- Closes the tool end of an air-loaded robot collision sensor and carries its seat ring. 600 a year.
- Datum: joint face with the 130 mm body (bore 104 mm, side flat 63.5 mm from the axis at 180°). M6 threads: 116 mm circle, 45° + 90° steps. 6 mm dowels: 117 mm circle, 0° and 195°.
- M6 mounting screws, 10 mm heads, enter from the tool side: 117 mm circle, 70° + 90° steps.
- Seat ring, 94.9 mm outside, rests 13 mm below datum. M4 threads: 86 mm circle, 0, 60, 75, 105, 120, 180, 195, 225, 240, 315, 330, 345°. 4 mm dowels: 90°, 295°.
- An M72×1 ring's flange rests on the same plane; its end is 20 mm below datum.
- Boot: M3 screws, 116 mm circle, at −12.5, +12.5 and +45° from each mounting screw; 2.5 mm pins, 76.8 mm circle, 40, 160, 280°.
- Stem mark: 15°.
- Load: 4,728 N toward the tool; on the seat ring also 307 N·m about the axis when a collision twists the stem. Dust, oil mist.

The cover has to hold two rings true to each other, so their common seat and the M72×1 thread are turned in one chucking, from 6061-T6. It is then drilled, milled and anodised.

A 12 mm rim meets the body; a 20 mm boss with a sloped edge leaves 5.3 to 7 mm of metal under the seat ring. The load presses that ring onto its seat, so the M4 screws don't carry it. They do help to hold the ring in a twist, when 307 N·m puts 307 / 0.043 = 7,140 N on their circle. With 2,000 N in each of the twelve and friction of 0.15, the seat holds (12 × 2,000 + 4,728) × 0.15 = 4,309 N; the two 4 mm dowels take the other 2,831 N, at 113 MPa in shear. The screws' low heads stay below the top of the boss. The four M6 cover screws take 4,728 / 4 = 1,182 N each at rest and are countersunk.

Notches 11.5 mm wide take the mounting screws' heads and leave 7 mm beneath them. Scallops of 16 mm in the boss clear both sets of screws.

An O-ring groove runs from 104.6 to 108.4 mm diameter, between the body's bore and the screw holes. Shallow V-marks at 15° show how the stem goes in.

The part in build123d (millimetres):

```python
"""Cover."""

from math import cos, hypot, radians, sin
from build123d import *

OD = 130
R = OD / 2
EDGE = 0.4  # broken edges
FLAT = 63.5  # from the axis to the side flat
PRESS = -0.02
REAM_STOCK, REAM_RUN_OUT = 0.2, 0.6
PITCH = {2: 0.4, 3: 0.5, 4: 0.7, 6: 1, 8: 1.25}  # ISO metric coarse
TAP_DRILL = {2: 1.6, 3: 2.5, 4: 3.3, 6: 5, 8: 6.8}
CLEAR = {2: 2.4, 3: 3.4, 4: 4.5, 6: 6.6}
SUNK_HEAD = {2: 4.5, 4: 9, 6: 13.5}  # ISO 10642
RUN_OUT = 3
MOUTH = 0.6  # a hole's chamfer is this much wider than the hole
BOLT_R = 58.5
MOUNT_ANGLE = 70
MOUNT_M = 8
DOWEL_D, DOWEL_ANGLES = 6, (0, 195)
COVER_SCREW_R = 58
COVER_SCREW_ANGLE = 45
COVER_SCREW_M = 6
RIM_H, BOSS_H, BOSS_R, BOSS_SIDE, BOSS_FLAT_R = 12, 20, 54, 16.8, 40
RING_M = 72
SEAT_DEPTH, SEAT_D, SEAT_H, COVER_ROOM_R = 13, 95.1, 4, 50
NOTCH_W, NOTCH_DEPTH = 11.5, 5
NOTCH_BEVEL_OUT, NOTCH_BEVEL_R = 4, 8.6  # a cone from outside the rim takes off each notch's two corners
SCALLOP_D = 16  # in the boss, behind the mounting screws and the cover screws
SEAL_ID, SEAL_CORD, SEAL_GROOVE_W, SEAL_GROOVE_DEPTH = 105, 1.5, 1.9, 1.15
BOOT_R, BOOT_M, BOOT_DEPTH, BOOT_OFFSETS = 58, 3, 6, (-12.5, 12.5, 45)  # tapped for the optional boot
BOOT_PIN_R = 38.4
BOOT_PIN_ANGLES = (40, 160, 280)
BOOT_PIN_D = 2.5
BOOT_PIN_IN = 4.8
BOSS_SLOPE = (BOSS_H - BOSS_SIDE) / (BOSS_R - BOSS_FLAT_R)
MARK_ANGLE, MARK_DEPTH = 15, 0.3
MARKS = [(57.5, R + 1, -RIM_H, 0), (BOSS_FLAT_R - 2, BOSS_R, -BOSS_H - 2 * BOSS_SLOPE, BOSS_SLOPE)]
CAM_SCREW_R = 43
CAM_SCREW_M = 4
CAM_SCREW_SEAT = 16.8
CAM_SCREW_BORE = 7.5
CAM_SCREW_ANGLES = (0, 60, 75, 105, 120, 180, 195, 225, 240, 315, 330, 345)
CAM_DOWEL_ANGLES = (90, 295)
CAM_DOWEL_D = 4
COVER_OUTSIDE = [(RING_M / 2 + EDGE, -BOSS_H), (BOSS_FLAT_R, -BOSS_H), (BOSS_R, -BOSS_SIDE, 2.5), (BOSS_R, -RIM_H, 1.2),
                 (R - EDGE, -RIM_H), (R, EDGE - RIM_H), (R, -EDGE), (R - EDGE, 0)]
COVER_INSIDE = [(COVER_ROOM_R + EDGE, 0), (COVER_ROOM_R, -EDGE), (COVER_ROOM_R, -SEAT_H), (SEAT_D / 2, SEAT_H - SEAT_DEPTH),
                (SEAT_D / 2, -SEAT_DEPTH, 0.4), (RING_M / 2 + EDGE, -SEAT_DEPTH), (RING_M / 2, -SEAT_DEPTH - EDGE),
                (RING_M / 2, EDGE - BOSS_H)]
MOUNT_ANGLES = [MOUNT_ANGLE + 90 * k for k in range(4)]
COVER_SCREW_ANGLES = [COVER_SCREW_ANGLE + 90 * k for k in range(4)]
BOOT_ANGLES = [a + offset for a in MOUNT_ANGLES for offset in BOOT_OFFSETS]
UP = (Align.CENTER, Align.CENTER, Align.MIN)
DOWN = (Align.CENTER, Align.CENTER, Align.MAX)


def polar(radius, angle):
    return radius * cos(radians(angle)), radius * sin(radians(angle))


def from_above(radius, angles, z):
    """Places on a circle, on a face that looks up."""
    return [Pos(*polar(radius, a), z) for a in angles]


def from_below(radius, angles, z):
    """Places on a circle, on a face that looks down."""
    return [Pos(*polar(radius, a), z) * Rot(180, 0, 0) for a in angles]


def wall(angle, z, radius=R):
    """A plane on the wall: z points outward, y upward."""
    return Plane(origin=(*polar(radius, angle), z), x_dir=(*polar(1, angle + 90), 0), z_dir=(*polar(1, angle), 0))


def outline(corners, plane=Plane.XZ):
    """A closed sketch through corners (u, v) or (u, v, radius)."""
    with BuildSketch(plane) as sketch:
        Polygon(*[c[:2] for c in corners], align=None)
        for u, v, *radius in corners:
            if radius:
                fillet(sketch.vertices().sort_by_distance((u, v, 0))[0], radius[0])
    return sketch.sketch


def chamfered_hole(d, depth):
    CounterSinkHole(d / 2, (d + MOUTH) / 2, depth, counter_sink_angle=90)


def tapped_hole(m, depth, pitches=RUN_OUT):
    """A blind thread, drilled some pitches deeper."""
    chamfered_hole(m, depth)
    Hole(TAP_DRILL[m] / 2, depth + pitches * PITCH[m])


def dowel_hole(d, depth):
    """A blind reamed hole, drilled a little deeper."""
    chamfered_hole(d, depth)
    Hole((round(d, 1) - REAM_STOCK) / 2, depth + REAM_RUN_OUT)


with BuildPart() as cover:
    revolve(outline(COVER_OUTSIDE + COVER_INSIDE), Axis.Z)
    with Locations((-FLAT, 0, 0)):
        Box(R, R, RIM_H, align=(Align.MAX, Align.CENTER, Align.MAX), mode=Mode.SUBTRACT)
    with BuildSketch():
        Circle((SEAL_ID + SEAL_CORD + SEAL_GROOVE_W) / 2)
        Circle((SEAL_ID + SEAL_CORD - SEAL_GROOVE_W) / 2, mode=Mode.SUBTRACT)
    extrude(amount=-SEAL_GROOVE_DEPTH, mode=Mode.SUBTRACT)
    # Notches for the heads of the mounting screws
    with BuildSketch(Plane.XY.offset(NOTCH_DEPTH - RIM_H)):
        with PolarLocations(BOLT_R + NOTCH_W / 2, 4, MOUNT_ANGLE):
            SlotCenterToCenter(NOTCH_W, NOTCH_W)
    extrude(amount=-BOSS_H, mode=Mode.SUBTRACT)
    with Locations(from_above(BOLT_R, MOUNT_ANGLES, 0)):
        Hole(TAP_DRILL[MOUNT_M] / 2, RIM_H)
    with Locations(from_below(R + NOTCH_BEVEL_OUT, MOUNT_ANGLES, -RIM_H)):
        Cone(0, NOTCH_BEVEL_R, NOTCH_BEVEL_R, align=DOWN, mode=Mode.SUBTRACT)
    with Locations(from_below(BOLT_R, MOUNT_ANGLES, -RIM_H) + from_below(COVER_SCREW_R, COVER_SCREW_ANGLES, -RIM_H)):
        Cylinder(SCALLOP_D / 2, BOSS_H, align=UP, mode=Mode.SUBTRACT)
    with Locations(from_below(COVER_SCREW_R, COVER_SCREW_ANGLES, -RIM_H)):
        CounterSinkHole(CLEAR[COVER_SCREW_M] / 2, SUNK_HEAD[COVER_SCREW_M] / 2, RIM_H, counter_sink_angle=90)
    with Locations(from_above(BOLT_R, DOWEL_ANGLES, 0)):
        chamfered_hole(DOWEL_D + PRESS, RIM_H)
    with Locations(from_below(CAM_SCREW_R, CAM_SCREW_ANGLES, -BOSS_H)):
        CounterBoreHole(CLEAR[CAM_SCREW_M] / 2, CAM_SCREW_BORE / 2, BOSS_H - CAM_SCREW_SEAT, BOSS_H - SEAT_DEPTH)
    with Locations(from_above(CAM_SCREW_R, CAM_DOWEL_ANGLES, -SEAT_DEPTH)):
        chamfered_hole(CAM_DOWEL_D + PRESS, BOSS_H - SEAT_DEPTH)
    with Locations(from_below(BOOT_R, BOOT_ANGLES, -RIM_H)):
        tapped_hole(BOOT_M, BOOT_DEPTH)
    with Locations(from_below(BOOT_PIN_R, BOOT_PIN_ANGLES, -BOSS_H)):
        dowel_hole(BOOT_PIN_D + PRESS, BOOT_PIN_IN)
    for start, end, z, slope in MARKS:
        mark = outline([(-2 * MARK_DEPTH, -MARK_DEPTH), (2 * MARK_DEPTH, -MARK_DEPTH), (0, MARK_DEPTH)], wall(MARK_ANGLE, z, start))
        extrude(mark, (end - start) * hypot(1, slope), dir=Vector(*polar(1, MARK_ANGLE), slope).normalized(), mode=Mode.SUBTRACT)

result = cover.part
```
